Background: a robot's forearm is a light box with a round drum at the elbow. This part is the side that faces the upper arm, and it turns round parts that stand still.

Measured from the elbow's axis, forearm hanging:
- A fixed bearing sleeve passes through. It reaches 23.5 mm from the axis at its lowest point.
- A fixed boss, 13 mm wide, rises from the sleeve to 30.5 mm above the axis.
- The forearm swings 0 to 90 degrees forward. A separate steel stop acts about 6 degrees past each end; this part must not touch first.
- The drum's card rim is 78 mm across inside and is glued on.
- Edge strips are glued on 20 mm either side of the centreline; an end plate closes the box 255 mm down.
- White outside, as light as possible, no structural load of its own.
- Two a year, one for each arm.

A light white cover with no load of its own suits 5 mm paper-faced foam board, cut flat. It needs no paint and glues well along its edges.

The outline is a 78 mm disc with a 40 mm shank down to 255 mm, so rim, strips and end plate all glue to it.

The opening has to serve every angle. A 50 mm round hole clears the sleeve's lowest point by 1.5 mm as the panel turns. For the boss, an arc slot 16 mm wide on a 24 mm radius opens out of the hole. It runs from 5 degrees behind the vertical to 5 degrees past level, toward the front. That leaves 1.5 mm round the boss, and still about 1 mm when the steel stop acts. Outside the slot 7 mm of board remains to hold the rim.

Both faces are alike, so the same cut serves either arm, with one face or the other toward the body.

CAD program (OpenSCAD, mm):

```openscad
// Forearm inner panel.

$fn = 96;

BOARD = 5;
CARD = 1;
ARM_D = 50;
ARM_GAP = 3;
ELBOW_D = 80;
FORE_L = 260;
ELBOW_RANGE = [0, 90];
OVERRUN = 5;
ARM_IN = ARM_D - 2 * BOARD;
ELBOW_SLEEVE_D = 39;
ELBOW_SLEEVE_DROP = 4;
ELBOW_PIN_R = 24;
ELBOW_PIN_BOSS = 13;

function arc(r, from, to, steps = 40) =
    [for (i = [0:steps]) let (a = from + (to - from) * i / steps) r * [cos(a), sin(a)]];

module holes(points, d) {
    for (p = points)
        translate(p) circle(d = d);
}

// An arm's side: the disc inside the drum's rim, and the shank between the edge strips.
module keyhole(drum_d, length) {
    circle(drum_d / 2 - CARD);
    translate([-ARM_IN / 2, -length]) square([ARM_IN, length]);
}

// For a stop that stands over the axis while the limb hangs.
module stop_slot(r, travel, width) {
    from = 90 + travel[0] - OVERRUN;
    to = 90 + travel[1] + OVERRUN;
    polygon(concat(arc(r + width / 2, from, to), arc(r - width / 2, to, from)));
    for (a = [from, to])
        rotate(a) translate([r, 0]) circle(d = width);
}

linear_extrude(BOARD)
    difference() {
        keyhole(ELBOW_D, FORE_L - BOARD);
        holes([[0, 0]], ELBOW_SLEEVE_D + 2 * ELBOW_SLEEVE_DROP + ARM_GAP);
        stop_slot(ELBOW_PIN_R, ELBOW_RANGE, ELBOW_PIN_BOSS + ARM_GAP);
    }
```
